- Passes the push of a track's tensioning screw to the idler's nose plate, and carries a spring that takes up slack.
- Datum: the nose plate's rear face; distances run rearward.
- Nose plate: 20 mm thick, with a 20.5 mm hole.
- Spring: 48 mm outside, 30 mm bore, 160 mm long as set. It pushes plate and rod apart.
- As set, the rod must bear solidly on the plate. When the track slackens, the plate moves up to 15 mm forward off the rod, and the spring must stay captive.
- An M20 screw pushes from behind on the same axis and turns as it does so.
- A fixed block stands 248 mm back, and the rod must be able to move back 70 mm.
- Greatest thrust: 22 kN. Open to mud.
- 200 a year.

A stepped rod does both jobs in one piece. Its 27 mm body guides the spring with 1.5 mm all round and ends in a shoulder 160 mm from the head. That shoulder bears on 242 mm² of plate round the hole: 22,000 / 242 = 91 MPa, which C45 carries without hardening.

The 20 mm pilot is 35 mm long: the plate's 20 mm plus 15 mm of take-up. An M10 thread in its end takes a bolt and washer that hold the spring captive.

The head is 48 mm across to seat the spring. At 16 mm thick it clears the block by 2 mm when fully back. A 21 mm socket, 8 mm deep, keeps the turning screw centred. All steps are round, so the rod is turned from bar, then zinc plated against rust.

The part in CadQuery (millimetres):

```python
"""Spring rod. z = 0 is the face that the spring stands on, 160 mm behind the nose plate's rear face as set; z runs forward. The head, with its socket for the jack screw's tip, lies below z = 0. The shoulder bears on the nose plate and takes the track's pull; a washer on the pilot ends the take-up."""

import math
import cadquery as cq

HEAVY = 20
LEAD_IN = 0.8
END_BOLT = 10
END_THREAD_L = 20
END_DRILL_D = 8.5
END_DRILL_L = 25
CENTRE_D = 12  # mouth of the 60 degree centre that leads into the end thread
TAKE_UP = 15  # how far the nose plate can move forward off the shoulder when the track slackens
TENSION_D = 48
TENSION_L = 160
SCREW_D = 20
NOSE_T = HEAVY
ROD_HEAD_L, ROD_SOCKET_D, ROD_SOCKET_L, ROD_GUIDE_D, ROD_PILOT_D = 16, SCREW_D + 1, 8, 27, 20
ROD_GUIDE_L, ROD_PILOT_L = TENSION_L, NOSE_T + TAKE_UP


def end_hole(end):
    """A blind M10 hole down from z = end, with its centre and the drill's point."""
    point, mouth = END_DRILL_D / 2 * math.tan(math.radians(20)), (CENTRE_D - END_BOLT) / 2 / math.tan(math.radians(30))
    return (
        cq.Workplane("XZ")
        .polyline([
            (0, end),
            (0, end - END_DRILL_L - point),
            (END_DRILL_D / 2, end - END_DRILL_L),
            (END_DRILL_D / 2, end - END_THREAD_L),
            (END_BOLT / 2, end - END_THREAD_L),
            (END_BOLT / 2, end - mouth),
            (CENTRE_D / 2, end),
        ])
        .close()
        .revolve(360, (0, 0), (0, 1))
    )


rod = (
    cq.Workplane("XY", origin=(0, 0, -ROD_HEAD_L))
    .circle(TENSION_D / 2).extrude(ROD_HEAD_L)
    .faces(">Z").workplane().circle(ROD_GUIDE_D / 2).extrude(ROD_GUIDE_L)
    .faces(">Z").workplane().circle(ROD_PILOT_D / 2).extrude(ROD_PILOT_L)
    .faces("<Z or >Z").edges().chamfer(LEAD_IN)
    .faces("<Z").workplane().hole(ROD_SOCKET_D, ROD_SOCKET_L)
    .cut(end_hole(ROD_GUIDE_L + ROD_PILOT_L))
)

result = rod
```
